A warehouse robot has a slot across its nose for a scanner. This part is the outer wall above that slot, and carries lights and a camera's window. Datum: the floor under the drive axle's middle, y to the rear, z up.

- Outer face: flat at y = -316, with cheeks arched at R800 from (±93, -316) to (±229, -235), blended at R70. Towards the top it draws in by up to 4 mm.
- Below, it joins a flat sheet whose top is at z = 214; above, a rim whose underside is at z = 302.
- The side panels' inner faces are at x = ±227.
- Two light lenses of 104 x 11 mm lie flush in the cheeks at x = ±163, z = 260.
- A flush window of 99 x 21 mm sits at x = 0, z = 265. The camera behind it reaches forward to y = -309.
- Indoor use, knocks from totes, in the robot's colour.
- 100 a year.

The wall is curved, visible and carries almost nothing. At 100 a year an injection mould is hard to pay off, so I vacuum-form it from ABS and rout it to shape.

The wall is 3 mm. The camera's front lies 6 mm behind the outer face, so that leaves about 3 mm of air. The piece runs from z = 214.1 to 301.9, which leaves 0.1 mm for glue at each edge. It stops at x = ±226.5, half a millimetre short of the side panels.

The lens slots are 104.5 x 11.5 mm, a quarter millimetre larger all round. They are routed straight from the front, so on the slanting cheeks they are cut about 90 mm wide as the router sees them. The window's opening has only 0.1 mm a side, because the pane is bonded in flush and its joint shows.

The model, in CadQuery:

```python
"""Band shell."""

import math
import cadquery as cq

WIDTH = 485
NOSE_Y, NOSE_X, NOSE_BLEND = 316, 93, 70
FLANK_X, CORNER_Y, CORNER_R, CHEEK_R = 229, 235, 8, 800
SKIRT_Z, WAIST_Z, DECK_Z = 29, 228, 305
NOSE_TUCK, CORNER_TUCK = 19, 30  # at the skirt
WALL = 3
FLANK_T = 2
SEAM = 0.5
OVERRUN = 20
GLUE = 0.1
SLOT_HIGH = 211
WINDOW_Z, WINDOW = 265, (99, 21)
STRIP_X, STRIP_Z, STRIP = 163, 260, (104, 11)
FLANK_IN = FLANK_X - FLANK_T
SIDES = (1, -1)


def tuck(z):
    return ((z - WAIST_Z) / (WAIST_Z - SKIRT_Z)) ** 2


def cheek_centre(z):
    """The centre of the cheek's arc at a height."""
    nose = cq.Vector(NOSE_X, NOSE_TUCK * tuck(z) - NOSE_Y)
    corner = cq.Vector(FLANK_X, CORNER_TUCK * tuck(z) - CORNER_Y)
    chord = corner - nose
    rise = math.sqrt(CHEEK_R**2 - chord.Length**2 / 4)
    return (nose + corner) * 0.5 + cq.Vector(0, 0, 1).cross(chord.normalized()) * rise


def plan(z, inset=0.0, overrun=0):
    """The hull's outline at a height, inset from its face; overrun: the cheeks run on past the flanks."""
    centre = cheek_centre(z)
    r, front, flank = CHEEK_R - inset, NOSE_TUCK * tuck(z) - NOSE_Y + inset, FLANK_X - inset + overrun
    a = (centre.x + math.sqrt(r**2 - (front - centre.y) ** 2), -front)
    b = (flank, math.sqrt(r**2 - (flank - centre.x) ** 2) - centre.y)
    outline = (
        cq.Workplane("XY", origin=(0, 0, z))
        .moveTo(b[0], -b[1])
        .lineTo(*b)
        .radiusArc(a, -r)
        .lineTo(-a[0], a[1])
        .radiusArc((-b[0], b[1]), -r)
        .lineTo(-b[0], -b[1])
        .radiusArc((-a[0], -a[1]), -r)
        .lineTo(a[0], -a[1])
        .radiusArc((b[0], -b[1]), -r)
        .close()
        .val()
    )
    outline = outline.fillet2D(NOSE_BLEND - inset, [v for v in outline.Vertices() if abs(v.X) < flank - 1])
    return outline.fillet2D(
        max(CORNER_R - inset, 4), [v for v in outline.Vertices() if abs(v.X) > flank - 1e-3]
    )


def hull(inset=0.0):
    """The form of nose, band and tail, which are all drawn over one tool and trimmed."""
    heights = (SKIRT_Z - OVERRUN, (SKIRT_Z + DECK_Z) / 2, DECK_Z + OVERRUN)
    return cq.Workplane(obj=cq.Solid.makeLoft([plan(z, inset, OVERRUN) for z in heights]))


SKIN_X = FLANK_IN - SEAM
TRIM_Z = DECK_Z - WALL - GLUE
BAND_Z = (SLOT_HIGH + WALL + GLUE, TRIM_Z)


def band_openings():
    """Round-ended openings in the hull's face, as seen from the nose or the tail."""
    lean = math.sqrt(1 - ((STRIP_X - cheek_centre(STRIP_Z).x) / CHEEK_R) ** 2)
    return (
        cq.Workplane("XZ")
        .pushPoints([(s * STRIP_X, STRIP_Z) for s in SIDES])
        .slot2D(round((STRIP[0] + 0.5) * lean, 1), STRIP[1] + 0.5)
        .pushPoints([(0, WINDOW_Z)])
        .slot2D(WINDOW[0] + 2 * GLUE, WINDOW[1] + 2 * GLUE)
        .extrude(WIDTH, both=True)
    )


band = cq.Workplane("XY", origin=(0, -WIDTH / 2, BAND_Z[0])).box(
    2 * SKIN_X, WIDTH, BAND_Z[1] - BAND_Z[0], centered=(True, True, False)
)

result = hull().intersect(band).cut(hull(WALL)).cut(band_openings())
```
